In a prosthetic wrist, this fixed piece carries the hand's turning spindle and joins it to the forearm. Distances run back from its front face. The forearm has a watertight 34.3 mm bore that opens 3.2 mm back, with 37.6 mm of room in front, and three radial M3 screws at 19.2 mm (0, 140 and 220°), with a bonded seal under each head. The spindle runs in a 15 × 17 × 9 mm bush whose 23 mm flange seats at 13.2 mm; its 25.5 mm pilot reaches 4.6 mm in, with a 2 mm O-ring in a 22.7 mm groove. A nut 18.5 mm across, held from outside during setting, pulls a 35 mm friction ring onto the front with 254 N. A 3.4 mm pin on a 15.7 mm radius enters 2 mm and locks every 30°, counted from 30°, against 3.2 N m; bending reaches 3.8 N m. A lid with a 23.5 mm spigot closes the back at 24.2 mm by three M2 screws on a 15 mm radius (70, 180, 290°). Yearly need: 150.

Nearly every surface is round and shares one axis, so the housing is turned from 7075-T6, then drilled and hard anodised.

Twelve holes, 3.5 mm wide and 2.3 mm deep, lie in the front flange. The locked pin presses with 3.2 / 0.0157 = 204 N on about 3.4 × 1.6 mm, or 37 MPa. The nut's pull keeps the hand from tipping on the 37 mm face: over the edge of the 35 mm friction ring in front, 254 N × 17.5 mm = 4.4 N m, more than the 3.8 N m of bending. The far side of the ring, whose bore is 25.8 mm, begins to lift sooner, at about 254 N × 6.8 mm = 1.7 N m.

The bore steps from 26 mm for the O-ring to 17 mm for the bush and 23.6 mm for the nut. The outer seal groove, 31.1 mm across its floor, lies over the bush, where the wall is thickest. It squeezes a 2 mm ring by a fifth.

The M3 holes pass right through the 5.2 mm rear wall. A longer screw in one of them holds the nut while the friction is set.

The model, in CadQuery:

```python
"""Wrist housing. X is its axis and points toward the hand; the front face lies at x = -11.8. Angles count from +Y toward +Z."""

import math
import cadquery as cq


EDGE_BREAK = 0.1
INDEX_R = 15.7
INDEX_ANGLE = 30
INDEX_HOLES = 12
INDEX_HOLE = (3.5, 2.3)
BUSH = (15, 17, 9, 23, 1)  # flanged composite bush, whose flange takes the nut's pull: bore, outside, length, flange, its thickness
BUSH_X = -17
SEAL_BORE = 26
WRIST_FACE = -11.8
WRIST_FLANGE = (37, 3.2)
WRIST_D = 34
WRIST_BACK = -36
NUT_ROOM_D = 23.6
CAP_SCREW_R = 15
CAP_SCREWS = (70, 180, 290)
WRIST_SCREW_X = -31
WRIST_SCREWS = (0, 140, 220)
BAY_SEAL_X = -22.5
BAY_SEAL_GROOVE = (31.1, 2.65)


def sind(a):
    return math.sin(math.radians(a))


def cosd(a):
    return math.cos(math.radians(a))


BUSH_END = BUSH_X - BUSH[2]
FLANGE_SEAT = BUSH_END + BUSH[4]


def wrist_housing_profile():
    room, outer, flange, seal, seat_r = NUT_ROOM_D / 2, WRIST_D / 2, WRIST_FLANGE[0] / 2, SEAL_BORE / 2, BUSH[1] / 2
    return [(WRIST_BACK, room + 0.5), (WRIST_BACK, outer - 0.5), (WRIST_BACK + 0.5, outer), (WRIST_FACE - WRIST_FLANGE[1], outer), (WRIST_FACE - WRIST_FLANGE[1], flange), (WRIST_FACE - 0.3, flange),
            (WRIST_FACE, flange - 0.3), (WRIST_FACE, seal + 0.4), (WRIST_FACE - 1, seal), (BUSH_X, seal), (BUSH_X, seat_r), (FLANGE_SEAT + 0.5, seat_r), (FLANGE_SEAT, seat_r + 0.5),
            (FLANGE_SEAT, room), (WRIST_BACK + 0.5, room)]


def wrist_screw(a):
    """A radial screw hole of the wrist housing, from its nut room out through the wall."""
    plane = cq.Plane(origin=(WRIST_SCREW_X, 0, 0), xDir=(1, 0, 0), normal=(0, cosd(a), sind(a)))
    return cq.Workplane(plane).workplane(offset=WRIST_D / 2 - 6.5).circle(3 / 2).extrude(7.5)


groove_d, groove_w = BAY_SEAL_GROOVE
housing = cq.Workplane("XY").polyline(wrist_housing_profile()).close().revolve(360, (0, 0, 0), (1, 0, 0))

for angle in WRIST_SCREWS:
    housing = housing.cut(wrist_screw(angle))

housing = (
    housing.copyWorkplane(cq.Workplane("YZ", origin=(WRIST_BACK, 0, 0)))
    .pushPoints([(CAP_SCREW_R * cosd(a), CAP_SCREW_R * sind(a)) for a in CAP_SCREWS])
    .circle(2 / 2)
    .cutBlind(5.5)
)

housing = (
    housing.copyWorkplane(cq.Workplane("YZ", origin=(WRIST_FACE, 0, 0)))
    .polarArray(INDEX_R, INDEX_ANGLE, 360, INDEX_HOLES)
    .cskHole(INDEX_HOLE[0], INDEX_HOLE[0] + 2 * EDGE_BREAK, 90, INDEX_HOLE[1])
)

groove = (
    cq.Workplane("YZ", origin=(BAY_SEAL_X - groove_w / 2, 0, 0))
    .circle(WRIST_D / 2 + 1)
    .circle(groove_d / 2)
    .extrude(groove_w)
)

result = housing.cut(groove)
```
